Small switch boxes sit beside the grips of a lift assist's handlebar, in reach of the operator's thumbs. Each is a sheet steel box, 60 mm wide, 156 mm long and 1.5 mm thick, and lies alongside a straight stretch of 27 mm steel tube with 15 mm between them.

Design the link between box and tube. Two links per box, 100 mm apart along the tube, and two boxes per machine make 240 a year. Sooner or later someone leans on a box, so assume 150 N on its far edge, 75 mm from the tube. The boxes never need to come off, but their lids do.

Nothing has to be undone, so a plain steel tab welded to both sides is the simplest link, and it leaves the lid free.

Leaning on the far edge gives 150 x 75 = 11,250 N mm at the tube. Two tabs, each 24 mm wide and 4 mm thick, have 2 x 24 x 4² / 6 = 128 mm³ of section modulus together, so the stress is 88 MPa. S235 bears that with a factor of more than 2.5.

The length is the 15 mm gap. I set the tab level with the tube's centre line, where a square end meets the round within 0.2 mm and needs no shaping. So it stays a rectangle, laser-cut without holes, and is painted together with the handlebar.

The model, in FreeCAD:

```python
"""Box tab."""

import FreeCAD as App
import Part
from FreeCAD import Vector

TAB = (15, 24, 4)


def make_box_tab():
    length, width, height = TAB
    return Part.makeBox(length, width, height, Vector(-length / 2, -width / 2, 0))


result = make_box_tab()
Part.show(result)
```
